People slap the emergency stop at the back of a delivery robot, and its thin plastic rear cover can't take the blow, so this part must carry the button from a frame post. The post is 20 mm square with a 6 mm slot for M4 nuts in each side; from its axis, the button's axis lies 22 mm inboard and points rearward, and the cover's inner face is 55 mm to the rear. The button has an M22 neck, a 40 mm head that stands through a 42 mm hole in the cover, and a body 20 mm across that reaches forward past the post's rear face; allow for 200 N on the head and some damp, and for 100 robots a year.

An angle from one piece of 3 mm 5052-H32 sheet is enough: laser-cut, one bend, two legs.

The button's body passes the post's inboard side with only 2 mm to spare, so no sheet fits there. The long leg therefore lies on the post's outboard side and runs rearward. The short leg turns inboard across the back and ends 25 mm beyond the button's axis. Its face stops 0.5 mm short of the cover, so a blow goes into the post and not into the plastic.

The bracket is 60 mm high, with two M4 screws 40 mm apart in the post's slot; the height of the button can be set along that slot. At 200 N the long leg's middle is 33.5 mm from the button's axis, which gives 6.7 N m on 90 mm³, or 74 MPa. The sheet yields at well over twice that.

The button sits in a 22.5 mm hole with its own nut.

CAD program (build123d, mm):

```python
"""Button bracket. Takes a blow on the stop button straight into the rear post.

Drawn where it sits on the robot: +x is outboard, +y rearward and +z up. The post's axis is at x = 150, y = 229, and the button's at x = 128, z = 470.
"""

from build123d import *

SIDES = (1, -1)
WALL = 3  # shells and covers
CLEAR = {3: 3.4, 4: 4.5, 5: 5.5, 8: 9}  # clearance holes by thread
PANEL_REAR = 287
PANEL_HOLE = 22.5
STOP_AT = (128, 470)
STOP_WAY = 42
BUTTON_BRACKET_H = 60
SHEET = 3
POST = 20
POSTS = [(s * 150, y) for s in SIDES for y in (-218, 229)]
HINGE_X = POSTS[0][0]
ADD = Mode.ADD
CUT = Mode.SUBTRACT
X, Y, Z = Vector(1, 0, 0), Vector(0, 1, 0), Vector(0, 0, 1)


def pegs(spots, way, d, length, mode=ADD):
    """A cylinder from each spot along way."""
    add([Solid.make_cylinder(d / 2, length, Plane(spot, z_dir=way)) for spot in spots], mode=mode)


def holes(spots, way, d, depth):
    pegs(spots, way, d, depth, CUT)


def across(axis, at):
    """The sketch plane square to an axis: (y, z) across x, (x, z) across y, (x, y) across z."""
    return {"x": Plane.YZ.offset(at), "y": Plane.XZ.offset(-at), "z": Plane.XY.offset(at)}[axis]


def folded(line, t, axis, span):
    """Sheet of thickness t along its middle line, bent with an inside radius of t, and extruded along an axis."""
    with BuildLine(across(axis, span[0])) as middle:
        FilletPolyline(line, radius=1.5 * t)
    path = middle.wire()
    way = {"x": X, "y": Y, "z": Z}[axis]
    section = Plane(path @ 0 + way * (span[1] - span[0]) / 2, x_dir=way, z_dir=path % 0)
    sweep(Face.make_rect(span[1] - span[0], t, section), path)


BUTTON_Y = PANEL_REAR - WALL - 0.5
BUTTON_SCREWS = [(HINGE_X + POST / 2, POSTS[1][1], STOP_AT[1] + s * (BUTTON_BRACKET_H / 2 - 10)) for s in SIDES]

x, y, half = HINGE_X + (POST + SHEET) / 2, BUTTON_Y - SHEET / 2, BUTTON_BRACKET_H / 2
with BuildPart() as bracket:
    folded([(x, POSTS[1][1] - POST / 2), (x, y), (STOP_AT[0] - STOP_WAY / 2 - 4, y)], SHEET, "z", (STOP_AT[1] - half, STOP_AT[1] + half))
    holes(BUTTON_SCREWS, X, CLEAR[4], SHEET)
    holes([(STOP_AT[0], BUTTON_Y, STOP_AT[1])], -Y, PANEL_HOLE, SHEET)

result = bracket.part
```
